- Keeps room air off the cold bowl of a refrigerated centrifuge, and supports the bowl.
- Datum: tray floor, on the spindle axis.
- Bowl: 452 mm outside, underside at 93, outer corner R26, 200 mm hole. A rubber boot sits in the hole; its rim under the bowl is 207 mm across.
- Copper jacket and coil on its wall, wrapped in foil: up to 472 mm across, height 120 to 272. Two 8 mm pipes leave left at height 264, 70 mm ahead of and 45 mm behind the spindle. The front one runs down outside the coil to height 132, 231 mm left of the spindle.
- Steel guard: 510 mm inside. Openings at floor level: front, 36 × 26 mm, cables; left, 123 × 26, motor air; rear, 18 × 44, drain hose.
- Deck underside at 280.5; a seal hangs 4 mm below it, out to 461 mm diameter.
- Under the bowl: motor and bolts, up to 49 high at radius 105. The 194 mm motor flange lifts out through the bowl.
- Bowl floor fittings: drain 125 mm behind, probe 125 and earth tab 150 ahead.
- 150 N on the shut lid may reach the bowl.
- 3,000 a year.

Room air that reached the cold copper would leave condensate on it. The foam is therefore moulded round the bowl and its foil-wrapped jacket and coil, with the bowl as the mould's insert, and shuts that air out.

It fills the space out to 0.5 mm from the guard. That gives 28.5 mm of foam on the bare bowl wall and almost 19 mm outside the coil, but only 9 mm outside the front pipe where it runs down to the coil. Under the floor it is 23 mm thick. Its underside stays 70 mm above the tray, about 21 mm clear of the motor's bolts, and leaves a space for cooling air.

A skirt 20 mm thick runs down to the tray and carries the bowl. It has about 27,000 mm² of footing, so 150 N presses with only 5.6 kPa. Three channels through it match the guard's openings.

The centre hole is 208 mm, wider than the bowl's, so it clears the boot's rim and the motor still lifts out. Gaps round the bowl floor's fittings would let room air reach the cold floor, and water drip toward the motor's cables. Holes of 14 mm would leave 2 mm round the drain and 3 mm round the probe, too narrow to fill well over the foam's 23 mm. The foam is therefore moulded straight onto the 10 mm drain, which is welded to the bowl first. The 8 mm probe comes later, from above, through a hole of 8.2 mm; a ring of insulating putty round its stem, under the foam, closes the last 0.1 mm before the bowl goes in. Only the earth tab has a 14 mm hole, since its lead is plugged on from below. That leaves up to 6.6 mm open, which is filled with the same putty over the full 23 mm once the lead is on, by hand through the bowl's centre hole before the motor goes in. A 5 mm recess at the top clears the chamber seal.

The part in FreeCAD (millimetres):

```python
"""Insulation. The origin is on the spindle axis at bench level, 18 mm below the tray floor; the front is toward -Y."""

import FreeCAD as App
import Part
from FreeCAD import Vector
import math

FOOT_H = 15
DECK_Z = 300
TRAY_T = 3
SKIN_T = 1.5
FLOOR_Z, UNDER_DECK = FOOT_H + TRAY_T, DECK_Z - SKIN_T
AXIS_X, AXIS_Y = 68, 18
BOWL_R = 225
BOWL_T = 1
BOWL_Z = 112
BOWL_CORNER = 25
BOWL_HOLE_R = 100
GUARD_R = 255
FOAM_R = 254.5
FOAM_Z = 88
PIPE_D = 8
PIPE_BEND = 22
SOCKET_L = 8
JACKET_R, JACKET_T, JACKET_Z = BOWL_R + BOWL_T + 0.15, 0.5, (138, 290)  # with a gap for the solder
COIL_R, COIL_Z, COIL_PITCH, COIL_TURNS, RISER_Y = JACKET_R + JACKET_T + 0.1 + PIPE_D / 2, 150, 44, 3, -70
PIPE_Z = COIL_Z + COIL_PITCH * COIL_TURNS
DRAIN_AT = (0, 125)
DRAIN_D = 10
PROBE_AT = (0, -125)
PROBE_D = 8
BOWL_EARTH_AT = (0, -150)
EARTH_HOLE_D = 14  # room to plug the earth lead on; then filled with putty
COMPRESSOR_AT = (-235, 195)
STUB_Y = 35
STUB_Z = 215
VALVE_AT = (-222, AXIS_Y + RISER_Y, PIPE_Z)  # the expansion valve, where the inlet pipe starts
VALVE_SEAT = 12
COIL_IN = [(VALVE_AT[0] + VALVE_SEAT - AXIS_X, RISER_Y, PIPE_Z), (-COIL_R, RISER_Y, PIPE_Z), (-COIL_R, RISER_Y, COIL_Z), (-COIL_R, 0, COIL_Z)]
OUTLET_Y, SUCTION_X, SUCTION_Y = 45, COMPRESSOR_AT[0] - AXIS_X, COMPRESSOR_AT[1] - STUB_Y - AXIS_Y
COIL_OUT = [(-COIL_R, 0, PIPE_Z), (-COIL_R, OUTLET_Y, PIPE_Z), (SUCTION_X, OUTLET_Y, PIPE_Z), (SUCTION_X, SUCTION_Y, PIPE_Z), (SUCTION_X, SUCTION_Y, STUB_Z - SOCKET_L)]


def block(x0, x1, y0, y1, z0, z1):
    return Part.makeBox(x1 - x0, y1 - y0, z1 - z0, Vector(x0, y0, z0))


def rod(d, z0, z1, at=(0, 0)):
    return Part.makeCylinder(d / 2, z1 - z0, Vector(at[0], at[1], z0))


def pipe(corners, d):
    """The room that a pipe through the corners takes."""
    start = Vector(*corners[0])
    profile = Part.Wire([Part.makeCircle(d / 2, start, Vector(*corners[1]) - start)])
    return bent(corners).makePipeShell([profile], True, False)


def bent(corners):
    """A path through the corners, all of them square, with bends."""
    points = [Vector(*c) for c in corners]
    edges = []
    start = points[0]
    for before, corner, after in zip(points, points[1:], points[2:]):
        u = (before - corner).normalize()
        v = (after - corner).normalize()
        bend_start, bend_end = corner + u * PIPE_BEND, corner + v * PIPE_BEND
        middle = corner + (u + v) * (PIPE_BEND * (1 - math.sqrt(0.5)))
        edges.append(Part.LineSegment(start, bend_start).toShape())
        edges.append(Part.Arc(bend_start, middle, bend_end).toShape())
        start = bend_end
    edges.append(Part.LineSegment(start, points[-1]).toShape())
    return Part.Wire(edges)


def foam_blank():
    hole, skirt, z = BOWL_HOLE_R + 4, FOAM_R - 20, BOWL_Z - BOWL_T
    bowl, corner = BOWL_R + BOWL_T, BOWL_CORNER + BOWL_T
    points = [Vector(r, 0, h) for r, h in (
        (bowl - corner, z), (hole, z), (hole, FOAM_Z), (skirt, FOAM_Z), (skirt, FLOOR_Z), (FOAM_R, FLOOR_Z), (FOAM_R, UNDER_DECK),
        (skirt, UNDER_DECK), (skirt, UNDER_DECK - 5), (bowl, UNDER_DECK - 5), (bowl, z + corner))]
    inset = corner * (1 - math.sqrt(0.5))
    arc = Part.Arc(points[-1], Vector(bowl - inset, 0, z + inset), points[0]).toShape()
    profile = Part.Face(Part.Wire(Part.makePolygon(points).Edges + [arc]))
    foam = profile.revolve(Vector(0, 0, 0), Vector(0, 0, 1), 360)
    cuts = [
        block(-18, 18, -GUARD_R, 0, FLOOR_Z, 44),  # cables
        block(-GUARD_R, 0, -62, 62, FLOOR_Z, 44),  # the motor's cooling air
        block(-9, 9, 0, GUARD_R, FLOOR_Z, 62),  # drain hose
    ]
    holes = (DRAIN_D, DRAIN_AT), (PROBE_D + 0.2, PROBE_AT), (EARTH_HOLE_D, BOWL_EARTH_AT)  # the foam is moulded onto the drain
    cuts += [rod(d, FOAM_Z, z, at) for d, at in holes]
    for tool in cuts:
        foam = foam.cut(tool)
    return foam.removeSplitter()


def wrapped_coil():
    """Jacket and coil under their foil wrap, and the two pipe ends."""
    ends = [pipe(corners, PIPE_D + 0.8) for corners in (COIL_IN, COIL_OUT)]
    return rod(2 * COIL_R + PIPE_D + 2, *JACKET_Z).multiFuse(ends).removeSplitter()


result = foam_blank().cut(wrapped_coil()).removeSplitter()
Part.show(result)
```
